- Job: stiffens the thin canopy of a model glider and carries its catches. The canopy is lifted off by hand before every flight.
- Datum: nose tip; x sideways, y aft, mm. The frame lies on the cockpit's sill.
- Canopy: glued round the frame's edge. Half width at that height is about 16 at y 74, 23 at y 100, 28 at y 140 and 30 from y 185 to 216.
- Catch bar below: y 229.5 to 239.5, with two magnets of 6 × 2 at x ±15, y 234.5. Matching magnets go in the frame.
- Front tongue, 2 thick: tab 8 long, centred at y 83.
- Rear stop, 2 thick: tab 4 long, centred at y 243.6, behind the catch bar.
- Leads from the flight board rise just below it.
- Dry outdoor use; 5,000 a year.

The canopy needs a flat, stiff edge and a few accurate slots. Laser-cut 2 mm plywood gives both without a tool, and it takes glue well.

The outline follows the canopy's inside from y 74 to 216, leaving 0.05 mm for glue along the upper edge. The cut edge is square and the canopy leans inward, so the gap opens downward, to about 0.4 mm at the back and 2.5 mm at y 74. A thick, gap-filling glue goes in from below and is wiped flush, so that none of it holds the frame off the sill. Most of the middle is cut away for lightness and for the leads, which leaves a rim about 5 mm wide at the back and wider in front. The front bar is 18 mm deep, because the tongue's slot lies in it.

The magnets and the stop lie behind the main frame, so a loop 41 mm wide reaches back over the catch bar. Its side strips are 11 mm wide and keep more than 2 mm of wood on each side of a magnet.

The magnet holes are 6.3 mm and the slots 2.3 mm wide, so parts drop in by hand and glue fills the 0.3 mm of play.

The model, in FreeCAD:

```python
"""Canopy frame."""

import math
import FreeCAD as App
import Part
from FreeCAD import Vector

POD = (
    (0, 1.5, 101.5, 103, 104.5, 2, 2),
    (0.5, 6, 96.5, 103, 109.5, 2, 2),
    (4, 11.5, 91, 103, 115.5, 2.1, 2.1),
    (11, 16, 85, 103, 120.5, 2.2, 2.2),
    (22, 20.5, 79, 102, 126, 2.3, 2.4),
    (40, 25.5, 72, 102, 134, 2.4, 2.6),
    (65, 29, 65, 101, 143, 2.5, 2.8),
    (100, 31.5, 59, 100, 153, 2.6, 3),
    (140, 32.5, 54, 100, 162, 2.8, 3.2),
    (185, 33, 52, 100, 169, 3, 3.4),
    (230, 32.5, 52, 99, 173, 3, 3.4),
    (275, 31, 55, 98, 174, 3, 3.2),
    (320, 29, 58, 96, 174, 3, 3),
    (358, 26.5, 60, 94, 174, 3.1, 3),
    (385, 25, 61, 92, 174, 3.1, 2.9),
    (403, 24, 61, 90, 174, 3.2, 2.8),
    (418, 23, 61, 89, 179, 3.4, 2.8),
    (430, 22, 61, 88, 185, 3.6, 2.8),
)
BOOM = (
    (440, 21.5, 61, 87, 182, 3.8, 2.7),
    (447, 21, 61, 86, 165, 3.8, 2.7),
    (451, 20.5, 61, 85, 143, 3.4, 2.7),
    (455, 20, 61, 84, 120, 3, 2.6),
    (462, 19.5, 61, 82, 101, 2.8, 2.6),
    (476, 19, 61, 79, 92, 2.6, 2.6),
    (500, 18, 61, 77, 92, 2.6, 2.5),
    (545, 17, 61.5, 77, 92, 2.6, 2.5),
    (620, 16, 62, 77, 92, 2.6, 2.5),
    (700, 15.5, 62.5, 77.5, 92, 2.6, 2.5),
    (780, 14.5, 63, 78, 92, 2.6, 2.5),
    (830, 13, 65, 78.5, 92, 2.6, 2.5),
    (865, 11, 69, 80.5, 92, 2.6, 2.5),
)
FUSELAGE = POD + BOOM
GLUE = 0.05
SILL_Z = 139.5  # rim of the cockpit, under the canopy
CANOPY_GAP = 0.1
PLY = 2
TAB_PLAY = 0.3
MAGNET_D = 6
MAGNET_X = 15
MAGNET_Y = 234.5
FRAME_FROM = 74
FRAME_TO = 216
FRAME_RIM = 5
FRAME_BAR = 10
CANOPY_STOP_L = 8
CANOPY_STOP_TAB = 4
SIDES = (1, -1)  # left, right


def polar(length, degrees):
    return length * math.cos(math.radians(degrees)), length * math.sin(math.radians(degrees))


def station(rows, s):
    """The faired lines at s, counted in rows."""
    k = min(int(s), len(rows) - 2)
    t = s - k
    run = [[2 * a - b for a, b in zip(rows[0], rows[1])], *rows, [2 * a - b for a, b in zip(rows[-1], rows[-2])]]
    weights = ((1 - t) ** 3, 3 * t**3 - 6 * t * t + 4, -3 * t**3 + 3 * t * t + 3 * t + 1, t**3)
    return [sum(w * v for w, v in zip(weights, column)) / 6 for column in zip(*run[k : k + 4])]


def skin_point(rows, s, angle, grow=0):
    """A point of the skin, at an angle round from its left side, moved outward by grow."""
    if grow:
        along = skin_point(rows, min(s + 0.01, len(rows) - 1), angle) - skin_point(rows, max(s - 0.01, 0), angle)
        around = skin_point(rows, s, angle + 0.5) - skin_point(rows, s, angle - 0.5)
        normal = along.cross(around)
        normal.normalize()
        return skin_point(rows, s, angle) + normal * grow
    y, half, keel, widest, top, above, below = station(rows, s)
    u, v = polar(1, angle)
    power = above if v > 0 else below
    r = (abs(u) ** power + abs(v) ** power) ** (-1 / power)
    return Vector(half * r * u, y, widest + r * v * (top - widest if v > 0 else widest - keel))


def solve(value, low, high, wanted):
    """Where a rising function has the wanted value."""
    for _ in range(26):
        middle = (low + high) / 2
        low, high = (middle, high) if value(middle) < wanted else (low, middle)
    return low


def round_pod(y, angle, grow=0):
    s = solve(lambda s: skin_point(FUSELAGE, s, angle, grow).y, 0, len(FUSELAGE) - 1, y)
    return skin_point(FUSELAGE, s, angle, grow)


def half_width(y, z, grow=0):
    return round_pod(y, solve(lambda a: round_pod(y, a, grow).z, -90, 90, z), grow).x


def arcs(points):
    return [Part.Arc(*points[k : k + 3]).toShape() for k in range(0, len(points) - 2, 2)]


MAGNETS = [(side * MAGNET_X, MAGNET_Y) for side in SIDES]
CANOPY_STOP_Y = MAGNET_Y + FRAME_BAR / 2 + 0.1


def pod_plan(ys, z, grow):
    """The pod's outline at height z, between two stations."""
    left = [Vector(half_width(y, z, grow), y, 0) for y in ys]
    right = [Vector(-p.x, p.y, 0) for p in left]
    back = Part.LineSegment(left[-1], right[-1]).toShape()
    front = Part.LineSegment(right[0], left[0]).toShape()
    return Part.Face(Part.Wire([*arcs(left), back, *arcs(right[::-1]), front]))


def plate(width, length, y):
    """A plate across the middle, from y backward."""
    return Part.makeBox(width, length, PLY, Vector(-width / 2, y, 0))


def rounded_plate(width, length, radius, y):
    box = plate(width, length, y)
    return box.makeFillet(radius, [e for e in box.Edges if e.BoundBox.ZLength > PLY / 2])


ys = [FRAME_FROM + (FRAME_TO - FRAME_FROM) * (k / 10) ** 1.5 for k in range(11)]
outline = pod_plan(ys, SILL_Z + PLY, CANOPY_GAP - GLUE)
ends = FRAME_FROM + 1.8 * FRAME_BAR, FRAME_TO - 0.8 * FRAME_BAR
window = pod_plan([ends[0] + (ends[1] - ends[0]) * k / 4 for k in range(5)], SILL_Z + PLY, -FRAME_RIM)
frame = outline.extrude(Vector(0, 0, PLY)).cut(window.extrude(Vector(0, 0, PLY)))

# a loop reaches back over the catch bar
loop_from = FRAME_TO - FRAME_BAR / 2
loop = rounded_plate(2 * MAGNET_X + FRAME_BAR + 1, CANOPY_STOP_Y + CANOPY_STOP_L + 1 - loop_from, 4, loop_from)
frame = frame.fuse(loop).removeSplitter()

cuts = [rounded_plate(2 * MAGNET_X - FRAME_BAR - 1, CANOPY_STOP_Y - 1 - FRAME_TO, 3, FRAME_TO)]
for x, y in MAGNETS:
    cuts.append(Part.makeCylinder((MAGNET_D + TAB_PLAY) / 2, PLY, Vector(x, y, 0)))
for y, tab in ((CANOPY_STOP_Y + CANOPY_STOP_L / 2, CANOPY_STOP_TAB), (FRAME_FROM + 9, 8)):
    cuts.append(plate(PLY + TAB_PLAY, tab + TAB_PLAY, y - (tab + TAB_PLAY) / 2))
for tool in cuts:
    frame = frame.cut(tool)

result = frame.removeSplitter()
Part.show(result)
```
